A pinion on the carriage of a tube cutting machine drives along a helical rack. This part carries the rack on the rear bed beam. Sizes are taken from the rack's pitch line and the beam's top.

- Racks: three of 2,000 mm and one of 625 mm, end to end, 24 mm high. Their backs lie 22 mm behind the pitch line, their undersides 27 mm above the beam.
- Their M6 screws stand 13 mm behind the pitch line, every 125 mm, the first 62.5 mm from the end. They reach 13 mm below the rack.
- The pinion's teeth reach 2 mm past the pitch line and 2 mm below the rack's underside.
- A rail's pad begins 71 mm behind the pitch line.
- Peak drive force 6,550 N, pressure angle 20 degrees, helix angle 19.5 degrees.
- The rack must run parallel to rails whose seats are milled on the finished bed.
- 200 a year.

The rack has to follow the rails over 6,625 mm, and no bar stays that straight when it is welded. So a sawn S235 flat bar goes onto the beam with stock to spare. After stress relief it is milled and tapped on the bed, like the rails' seats.

- **Shoulder:** the mesh pushes the rack back with 6,550 x tan 20° / cos 19.5° = about 2,530 N. A shoulder 3 mm high and 12 mm wide takes this, so the screws needn't hold it by friction. It also aligns the four racks.
- **Front face:** it stands 4 mm behind the pitch line. The pinion hangs lower than the rack, and its teeth would otherwise cut into the seat. They now pass it by 2 mm.
- **Threads:** 53 M6 holes go through the full 27 mm, which leaves 14 mm below the screws for chips and the tap's lead. The screws engage 13 mm, over two diameters.

The part in OpenSCAD (millimetres):

```openscad
// Rack seat. y = 0 is the rack's pitch line, and z = 0 the rack's underside, 27 above the beam's top.

$fn = 96;

RACK_SIDE = 24;  // helical rack, module 2
RACK_ADDENDUM = 2;
RACK_HOLE = 13;
RACK_PITCH = 125;
Y_RACK = 2000;
Y_RACKS = 3;
LAST_RACK = 625;
RACK_SEAT_H = 27;
RACK_SEAT_L = Y_RACKS * Y_RACK + LAST_RACK;
SCREW_D = 6;
eps = 0.1;

function row(count, pitch, middle = 0) =
    [for (k = [0 : count - 1]) middle + pitch * (k - (count - 1) / 2)];

// A box between two values on each axis.
module block(xs, ys, zs) {
    translate([xs[0], ys[0], zs[0]])
        cube([xs[1] - xs[0], ys[1] - ys[0], zs[1] - zs[0]]);
}

// Tapped holes for the racks' screws, right through the seat.
module rack_screws(length) {
    for (x = row(floor(length / RACK_PITCH), RACK_PITCH))
        translate([x, RACK_HOLE, -RACK_SEAT_H - eps])
            cylinder(d = SCREW_D, h = RACK_SEAT_H + 2 * eps);
}

module seat() {
    half = RACK_SEAT_L / 2;
    difference() {
        block([-half, half], [4, 34], [-RACK_SEAT_H, 3]);
        // the racks' backs lie on the shoulder
        block([-half - eps, half + eps], [4 - eps, RACK_SIDE - RACK_ADDENDUM], [0, 3 + eps]);
        rack_screws(RACK_SEAT_L);
    }
}

seat();
```
